A humanoid's knee is driven from the upper thigh through a parallelogram, and this part joins the drive's crank to the lever on the shank. Each of them carries a hardened sleeve, 25 mm in outside diameter and 10.5 mm long, between its web and an end cap; the two sleeves are parallel and 173.3 mm apart, and turn 137 degrees against the part without grease. It pulls or pushes with up to 6.3 kN in mid-range and 17 kN at the ends of travel. Covers leave a radius of 20 mm free round each sleeve. The robot works indoors, and 400 parts are needed a year.

The load runs straight between two pins, so a flat bar does the job. I mill it from 10 mm 7075-T6 plate, which leaves 0.5 mm of end float on the sleeves, then bore both eyes and anodise it.

Running dry on hardened sleeves calls for lined bushes. The eyes are bored to 28 mm for bushes with a 1.5 mm wall, at 173.3 mm centres. An outer radius of 18.5 mm leaves 4.5 mm of metal beside each bore and stays inside the free 20 mm. That is the weakest section: 17,000 N / (2 × 4.5 × 10 mm²) = 189 MPa, well under the alloy's yield of about 500.

Between the eyes the bar narrows to 16 mm, where the same pull gives 106 MPa. Pushing matters too: as a pinned strut 10 mm thick it buckles at about 31 kN, 1.8 times the load. Large radii lead from the waist into the eyes, so the outline has no sharp notch.

CAD program (OpenSCAD, mm):

```openscad
// Knee link.

$fn = 96;

YAW_DROP = 163;  // hip pitch axis to the face of the hip yaw module
THIGH = 420;
KNEE_Z = YAW_DROP - THIGH;
KNEE_DRIVE = [-10, -84];  // y and z of the knee module in the thigh
KNEE_LINK = norm([KNEE_DRIVE[0], KNEE_DRIVE[1] - KNEE_Z]);
LINK_BUSH = [25, 28, 10];
LINK_EYE = 18.5;
eps = 0.01;

// Direction of the straight span from one wheel to the next.
function span_angle(a, b) =
    atan2(b[1] - a[1], b[0] - a[0])
    - asin((b[2] - a[2]) / norm([b[0] - a[0], b[1] - a[1]]));

// Turn from one span to the next: anticlockwise round a wheel, clockwise where it presses in.
function wrap_angle(turn, r) =
    turn - 360 * (r > 0 ? floor(turn / 360) : ceil(turn / 360));

function wheel_arc(before, wheel, after) =
    let (
        start = span_angle(before, wheel),
        turn = wrap_angle(span_angle(wheel, after) - start, wheel[2]),
        steps = ceil(abs(turn) / 360 * $fn)
    )
    [for (i = [0 : steps])
        let (a = start + turn * i / steps)
        [wheel[0] + wheel[2] * sin(a), wheel[1] - wheel[2] * cos(a)]];

// The outline of a belt that runs anticlockwise round circles [u, v, r]; a negative radius presses it in.
module belt(wheels) {
    n = len(wheels);
    polygon([
        for (i = [0 : n - 1])
            each wheel_arc(wheels[(i + n - 1) % n], wheels[i], wheels[(i + 1) % n])
    ]);
}

difference() {
    linear_extrude(10)
        belt([
            [0, 0, LINK_EYE],
            [38, -48, -40],
            [KNEE_LINK - 38, -48, -40],
            [KNEE_LINK, 0, LINK_EYE],
            [KNEE_LINK - 38, 48, -40],
            [38, 48, -40]
        ]);

    for (x = [0, KNEE_LINK])
        translate([x, 0, -eps])
            cylinder(d = LINK_BUSH[1], h = 10 + 2 * eps);
}
```
